Each leg of a 36 kg spraying drone stands on a skid, and this part joins the two at a right angle. Datum: where their axes cross.

The skid is an aluminium tube, 16 mm outside, drilled for an M3 bolt square to both tubes. It runs through. The leg is a carbon tube, 22 mm outside and 19 mm inside, whose end is cut square 11 mm above the skid's axis. It must come out for replacement and may not be drilled.

On the skid, foam sleeves of 30 mm diameter begin 16 mm to one side and 72 mm to the other. The ground is 15 mm below the axis. The leg leans 18° from upright, toward the middle of the aircraft.

A hard landing on one skid puts 353 N on each leg. Expect mud, wet crop and fertiliser. With four an aircraft, plan on 2,000 a year.

Two crossing sockets with a clamp make an awkward milling job, but they cast well. At 2,000 a year a die pays. A380 is cast with cores for both bores, machined to fit, and painted against fertiliser. Paint does not protect the leg's bore, which is machined to the tube's own 22 mm. There, wet fertiliser between carbon and aluminium eats the aluminium, and can jam the leg. So the bore and the tube's cut end are coated with a non-hardening anti-corrosion jointing paste before the leg goes in, and again whenever a leg is replaced. The paste keeps the wet out and lets the leg be drawn. It also greases the clamp, but in flight that has only the skid and its fittings to hold up.

The leg stands on a shoulder 11 mm above the skid's axis, so a landing presses on metal and does not rely on the clamp. On the tube's end, 353 N over 97 mm² is under 4 MPa. As the leg leans, 353 N × sin 18° = 109 N also pushes sideways, against the socket's wall. About 3 mm of metal lies between leg and skid.

The leg socket grips 25 mm of tube in a 28 mm ring. Carbon may not be drilled, so the ring is slit and one M3 screw through an ear draws it shut.

The skid passes through a 16.1 mm bore in a body 22 mm across. The body is 30 mm long, which just fits beside the nearer foam sleeve. A cross bolt through two small bosses stops the skid from sliding and turning.

CAD program (build123d, mm):

```python
"""Skid tee."""

import functools
import math
from build123d import *

SKID_D = 16
LEG_D = 22
RING_D = 28
SLIT = 2
LEG_FROM, TEE_H, TEE_L, TEE_D, SKID_BORE = 11, 36, 30, 22, 16.1
CUT = Mode.SUBTRACT


def tan(a):
    return math.tan(math.radians(a))


def outline(points, radius=0, plane=Plane.XY):
    """A sketch through the points, with rounded corners."""
    ahead = points[1:] + points[:1]
    if sum(a[0] * b[1] - a[1] * b[0] for a, b in zip(points, ahead)) < 0:
        return outline(points[::-1], radius, plane)
    face = Face(Wire.make_polygon(points))
    corners = [Vector(b) for a, b, c in zip(points[-1:] + points, points, ahead) if (Vector(b) - Vector(a)).get_angle(Vector(c) - Vector(b)) > 0.5]
    if radius:
        face = face.fillet_2d(radius, [v for v in face.vertices() if any((Vector(v) - p).length < 0.01 for p in corners)])
    return plane * face


def oblong(x0, x1, y0, y1, radius=0, plane=Plane.XY):
    return outline([(x0, y0), (x1, y0), (x1, y1), (x0, y1)], radius, plane)


def level(z):
    return Plane.XY.offset(z)


def rod(d, a, b, far_d=None):
    """A cylinder, or a cone, from point to point."""
    run = Vector(b) - Vector(a)
    plane = Plane(a, z_dir=run)
    return Solid.make_cone(d / 2, far_d / 2, run.length, plane) if far_d else Solid.make_cylinder(d / 2, run.length, plane)


def post(d, z0, z1, at=(0, 0), draft=0):
    """An upright pin of diameter d at z0, which narrows toward z1 by its draft."""
    return rod(d, (*at, z0), (*at, z1), d - 2 * abs(z1 - z0) * tan(draft) if draft else None)


def section(points):
    """A half section (radius, z), to revolve about Z."""
    return outline(points, plane=Plane.XZ)


EAR_X, EAR_W = RING_D / 2 + 4, 10


def slit_core(z0, z1, start=0):
    return Solid.extrude_taper(oblong(start, EAR_X + 7, -SLIT / 2 - 0.4, SLIT / 2 + 0.4, plane=level(z0)), (0, 0, z1 - z0), 1)


def clamp_core(z0, z1, slit_to):
    """The cored bore and slit, which enter at z0."""
    return post(LEG_D - 0.6, z0, z1, draft=1.5) + slit_core(z0, slit_to)


def clamp_holes(heights):
    """Clearance in one half of the ear, with a spot face for the head, and a thread in the other."""
    return [rod(d, (EAR_X, y0, z), (EAR_X, y1, z)) for z in heights for d, y0, y1 in ((6, -12, -EAR_W / 2), (3.4, -9, 0), (3, 0, 9))]


TEE_SCREW = TEE_H - 6


def tee_cores():
    """The leg's core with the slit, and the two cores of the skid's bore."""
    return [clamp_core(TEE_H, LEG_FROM, LEG_FROM + 3), *[rod(SKID_D - 0.5, (s * TEE_L / 2, 0, 0), (0, 0, 0), SKID_D - 1.3) for s in (-1, 1)]]


@functools.cache
def skid_tee_casting():
    """The skid runs along x."""
    with BuildPart() as tee:
        add(rod(TEE_D, (-TEE_L / 2, 0, 0), (TEE_L / 2, 0, 0)))
        revolve(section([(0, 0), (TEE_D / 2 - 1, 0), (RING_D / 2, LEG_FROM - 3), (RING_D / 2, TEE_H), (0, TEE_H)]), Axis.Z)
        for s in (-1, 1):
            extrude(oblong(RING_D / 2 - 4, EAR_X + 4.5, TEE_SCREW - 6, TEE_H, 1.5, Plane.XZ), EAR_W / 2 + 0.3, dir=(0, s, 0), taper=2)
            add(rod(9, (0, 0, 0), (0, s * (TEE_D / 2 + 1), 0), 8))
        add(tee_cores(), mode=CUT)
    return tee.part


with BuildPart() as tee:
    add(skid_tee_casting())
    # The leg goes into its bore with jointing paste, which keeps wet fertiliser from between carbon and aluminium
    add([post(LEG_D, TEE_H, LEG_FROM), rod(SKID_BORE, (-20, 0, 0), (20, 0, 0)), rod(3.4, (0, -20, 0), (0, 20, 0)), *clamp_holes([TEE_SCREW])], mode=CUT)

result = tee.part
```
